This is the face half of a toy robot's ball-shaped head. Datum: head centre; x across, y up, z forward, seam at z = 0.

- Rear half: ball radius 26.2, crest up to y = 30.6. Four 2.2 x 6.5 tapping screws come from behind at (±14.5, ±14), through nests 4.6 across and 0.8 deep. A seam groove 1.15 deep takes a lip against stray light.
- Torso: the neck turns in a seat 13.2 across, from y = -34.1 to -28.7. A rubber brake ring, 13 x 1.5, is squeezed to 1.2 under that seat. The neck passes four wires and holds against a 70 N lift.
- Ears: 5 mm pegs on the x axis, half in each shell.
- Lamp board: front face at z = 8.8, screws at (±7.5, 17).
- Visor: about 36 x 20, from y = -8 up.
- Mouth lens: slots 2.5 and 1.9 wide at y = -13.3 and -16.9, about 20 and 12 long.
- A touch foil, 8 x 10, sticks under the crown.

100,000 a year, white.

White ABS, moulded, with a 1.5 wall. Everything faces along z, so the tool opens straight: windows through the front, bosses from behind, half of each ear hole in the seam.

Half the neck is part of the shell, which saves a joint there. It is 13 across with a 9 bore for the wires, and a flange of 15.6 presses the ring against the torso's seat. The necks of both halves together have 69 mm² for the 70 N, so 1.0 MPa.

The six screw bosses are 4.4 across with 1.75 pilots. The four at the seam continue as 0.8 spigots into the rear half's nests and so line up the shells. A lip 1 high does the rest and blocks the lamps' light; it stops at neck and ears.

The face is a field raised by 0.35, with a rim of 0.7 round the visor, so the styling costs no extra piece.

The part in FreeCAD (millimetres):

```python
"""Head front."""

import math
import FreeCAD as App
import Part
from FreeCAD import Vector

WALL = 1.5
RIB_DRAFT = 0.6
TALL = 30  # past the deepest shell
PILOT_D = 1.75
BOSS_D = 4.4
NEST = 0.8
HEAD_Z = 179.7
HEAD_R, MASK, BEZEL = 26.2, 0.35, 0.7
CREST_Y = 10
CREST = ((0, 20.6, 30), (8, 19, 5), (14, 11.4))  # x, radius
VISOR = ((18, -7.9, 3), (18, 9.6, 4), (0, 13.9, 60))
VISOR_BEZEL = ((19.8, -9.6, 4.5), (19.8, 10.7, 5.5), (0, 15.4, 62))
FACE = ((0, -23.3, 20), (18.6, -12.6, 10), (23.4, -5, 4), (23.4, 6, 4), (19.6, 12.6, 10), (13, 18.2, 2), (10, 16.1, 2))
MOUTHS = ((-13.3, 8.5, 2.5, 40), (-16.9, 5.1, 1.9, 45))  # height, half length, width, radius
EAR_PEG_D = 5
NECK_D, NECK_BASE = 17.2, 151
NECK_JOURNAL_D = 13
NECK_BORE = 9
NECK_FLANGE_D = 15.6
NECK_FOOT = 144.3
HEAD_SCREWS, LIP_T, LIP_H = tuple((x, y) for x in (-14.5, 14.5) for y in (-14, 14)), 0.7, 1
EYE_SCREWS, EYE_BOARD_Z = ((-7.5, 17), (7.5, 17)), 8.8


def slope(angle):
    return math.tan(math.radians(angle))


def both(corners):
    """A symmetric outline from its half at +X."""
    return (*corners, *((-c[0], *c[1:]) for c in corners[::-1] if c[0]))


def flipped(corners, side):
    return tuple((side * c[0], *c[1:]) for c in corners)


def span(x0, y0, x1, y1):
    return (x0, y0), (x1, y0), (x1, y1), (x0, y1)


def outline(corners, grow=0, z=0):
    """A closed outline through corners (x, y) or (x, y, radius), moved outward by grow."""
    if sum(a[0] * b[1] - a[1] * b[0] for a, b in zip(corners, (*corners[1:], corners[0]))) < 0:
        corners = corners[::-1]
    points, bends, edges = [Vector(c[0], c[1], z) for c in corners], [], []
    for k, (corner, p) in enumerate(zip(corners, points)):
        a, b = (p - points[k - 1]).normalize(), (points[(k + 1) % len(points)] - p).normalize()
        turn, out = math.atan2(a.cross(b).z, a.dot(b)) / 2, Vector(a.y + b.y, -a.x - b.x, 0).normalize()
        r, way = corner[2] if len(corner) > 2 else 0, math.copysign(1, turn)
        r, p = r and max(r + grow * way, 0.1), p + out * (grow / math.cos(turn))
        bends.append((p - a * (r * math.tan(abs(turn))), p - out * (way * r * (1 / math.cos(turn) - 1)), p + b * (r * math.tan(abs(turn)))))
    for (start, middle, end), following in zip(bends, bends[1:] + bends[:1]):
        if (end - start).Length > 1e-6:
            edges.append(Part.Arc(start, middle, end).toShape())
        edges.append(Part.LineSegment(end, following[0]).toShape())
    return Part.Wire(edges)


def turned(profile, axis="Y"):
    """A profile of (radius, along) revolved half a turn about X or Y, above Z = 0."""
    body = Part.Face(outline(profile)).revolve(Vector(0, 0, 0), Vector(0, -1, 0), 180)
    if axis == "X":
        body.rotate(Vector(0, 0, 0), Vector(0, 0, 1), -90)
    return body


def post(at, d, z0, draft):
    """A round of diameter d at z0; a positive draft narrows it toward the top."""
    height = TALL - z0
    return Part.makeCone(d / 2, d / 2 - slope(draft) * height, height, Vector(*at, z0))


def pin_hole(at, d, z0):
    """A cored hole of diameter d at its mouth, z0."""
    return post(at, d, z0, RIB_DRAFT)


def dome(r):
    """The half ball above Z = 0, with its poles on X."""
    half = Part.makeSphere(r, Vector(0, 0, 0), Vector(0, 0, 1), -90, 90, 180)
    half.rotate(Vector(0, 0, 0), Vector(1, 1, 1), 120)
    return half


def ball(r):
    return lambda x, y: math.sqrt(max(r**2 - x**2 - y**2, 0))


def spline(points):
    curve = Part.BSplineCurve()
    curve.interpolate(points)
    return curve.toShape()


def bevelled(corners, below, above, bevel=0.6):
    """A stencil along Z whose wall slopes in between two surfaces, each a function of x and y."""
    def ring(grow, height):
        edges = []
        for e in outline(corners, grow).Edges:
            first, length = e.FirstParameter, e.LastParameter - e.FirstParameter
            points = [e.valueAt(first + t * length) for t in (0, 0.33, 0.67, 1)]
            edges.append(spline([Vector(p.x, p.y, height(p.x, p.y)) for p in points]))
        return Part.Wire(edges)

    levels = ((bevel, lambda x, y: -1), (bevel, lambda x, y: below(x, y) - 0.3), (-bevel, lambda x, y: above(x, y) + 0.3), (-bevel, lambda x, y: TALL))
    return Part.makeLoft([ring(*level) for level in levels], True, True)


def bosses(points, z0=0):
    """Screw bosses, cored down to the wall."""
    return [post(p, BOSS_D, z0, -RIB_DRAFT).cut(pin_hole(p, PILOT_D, z0)) for p in points]


def spigots(points):
    tubes = []
    for p in points:
        base = Vector(*p, -NEST)
        tubes.append(Part.makeCylinder(BOSS_D / 2, NEST, base).cut(Part.makeCylinder(PILOT_D / 2, NEST, base)))
    return tubes


def mouth_slots(z0):
    """Curved slots with round ends."""
    slots = []
    for y, reach, width, radius in MOUTHS:
        rise, half = reach**2 / 2 / radius, width / 2
        r = radius + rise / 2  # of the arc through both ends and the middle
        centre = Vector(0, y + r, z0)
        right, left = Vector(reach / r, (rise - r) / r, 0), Vector(-reach / r, (rise - r) / r, 0)
        right_tip = centre + right * r + Vector(-right.y, right.x, 0) * half
        left_tip = centre + left * r + Vector(left.y, -left.x, 0) * half
        outer, inner = r + half, r - half
        wire = Part.Wire([
            Part.Arc(centre + left * outer, centre + Vector(0, -outer, 0), centre + right * outer).toShape(),
            Part.Arc(centre + right * outer, right_tip, centre + right * inner).toShape(),
            Part.Arc(centre + right * inner, centre + Vector(0, -inner, 0), centre + left * inner).toShape(),
            Part.Arc(centre + left * inner, left_tip, centre + left * outer).toShape(),
        ])
        slots.append(Part.Face(wire).extrude(Vector(0, 0, TALL)))
    return slots


def visor_stencil():
    z0, grow = 10, 0.15
    start = outline(both(VISOR), grow, z0)
    end = outline(both(VISOR), grow - slope(0.8) * (TALL - z0), TALL)
    return Part.makeLoft([start, end], True, True)


def crest_section(grow=0):
    profile = both(((CREST[-1][0], 0), *CREST[::-1]))
    return Part.Face(outline([(x, r if r else grow, *bend) for x, r, *bend in profile], grow))


def crest(grow=0):
    return crest_section(grow).revolve(Vector(0, 0, 0), Vector(1, 0, 0), 180).translated(Vector(0, CREST_Y, 0))


def head_lip():
    """A step in the seam from neck to ear and over the crown, which keeps it flush and the lamps' light in"""
    def plug(grow):
        disc = Part.makeCylinder(HEAD_R + grow, LIP_H, Vector(0, 0, -LIP_H))
        crown = crest_section(grow).translated(Vector(0, CREST_Y, -LIP_H)).extrude(Vector(0, 0, LIP_H))
        return disc.fuse(crown).removeSplitter()

    ear_w, neck_w = EAR_PEG_D + 2, NECK_D + 2
    ears = Part.makeBox(3 * HEAD_R, ear_w, LIP_H + 2, Vector(-1.5 * HEAD_R, -ear_w / 2, -LIP_H - 1))
    neck = Part.makeBox(neck_w, 2 * HEAD_R, LIP_H + 2, Vector(-neck_w / 2, -2 * HEAD_R, -LIP_H - 1))
    return plug(LIP_T - WALL).cut(plug(0.05 - WALL)).cut(ears).cut(neck).Solids


def head_rib(x, width, height, arc, base=None, y=0):
    """A pair of ribs that run over the head from the seam toward the brow."""
    r0, r1 = base or [math.sqrt(HEAD_R**2 - v**2) for v in (x - width / 2, x + width / 2)]
    corners = ((x - width / 2 - 0.4, r0 - 1), (x + width / 2 + 0.2, r1 - 1), (x + width / 2, r1 + height, 0.5), (x - width / 2, r0 + height, 0.5))
    return [
        Part.Face(outline(flipped(corners, side))).revolve(Vector(0, 0, 0), Vector(1, 0, 0), arc).translated(Vector(0, y, 0))
        for side in (-1, 1)
    ]


def neck_bore():
    base, foot_, r = NECK_BASE - HEAD_Z, NECK_FOOT - HEAD_Z, NECK_BORE / 2
    return turned(((0, foot_ - 4), (r, foot_ - 4), (r, base + 1), (r + 2.5, base + 2.4), (r + 2.5, -20), (0, -20)))


def ear_holes():
    return [turned(span(0, side * (HEAD_R - 3), (EAR_PEG_D + 0.1) / 2, side * (HEAD_R + 2)), "X") for side in (-1, 1)]


def head_shell():
    base, foot_, journal, flange = NECK_BASE - HEAD_Z, NECK_FOOT - HEAD_Z, NECK_JOURNAL_D / 2, NECK_FLANGE_D / 2
    neck = ((0, foot_ - 1.9), (NECK_BORE / 2 - 0.5, foot_ - 1.9), (flange, foot_ - 1.6), (flange, foot_), (journal, foot_ + 0.1), (journal, base - 0.1), (NECK_D / 2, base), (NECK_D / 2, -23), (0, -23))
    shell = dome(HEAD_R).fuse([crest(), turned(neck)]).removeSplitter()
    shell = shell.fuse(head_rib(7.4, 1.8, 0.5, 44, (19.3, 18.4), CREST_Y)).removeSplitter()
    return shell.fuse(head_rib(13.2, 2.6, 0.6, 24) + head_rib(18, 1.2, 0.5, 33)).removeSplitter()


def head_room():
    return dome(HEAD_R - WALL).fuse([crest(-WALL), neck_bore()]).removeSplitter()


def make_head_front():
    shell = head_shell()
    mask = dome(HEAD_R + MASK).common(bevelled(both(FACE), ball(HEAD_R), ball(HEAD_R + MASK)))
    shell = shell.fuse(mask.Solids).removeSplitter()
    bezel = dome(HEAD_R + BEZEL).common(bevelled(both(VISOR_BEZEL), ball(HEAD_R + MASK), ball(HEAD_R + BEZEL), bevel=0.5))
    shell = shell.fuse(bezel.Solids).removeSplitter()
    shell = shell.fuse([Part.makeSphere(4, Vector(side * 13.2, 20.2, 10.2).normalize() * (HEAD_R - 3.1)) for side in (-1, 1)]).removeSplitter()
    room = head_room().cut(bosses(HEAD_SCREWS) + bosses(EYE_SCREWS, EYE_BOARD_Z))
    shell = shell.cut(room.Solids).removeSplitter()
    shell = shell.cut([visor_stencil(), *mouth_slots(14), *ear_holes()]).removeSplitter()
    return shell.fuse([*spigots(HEAD_SCREWS), *head_lip()]).removeSplitter()


result = make_head_front()
Part.show(result)
```
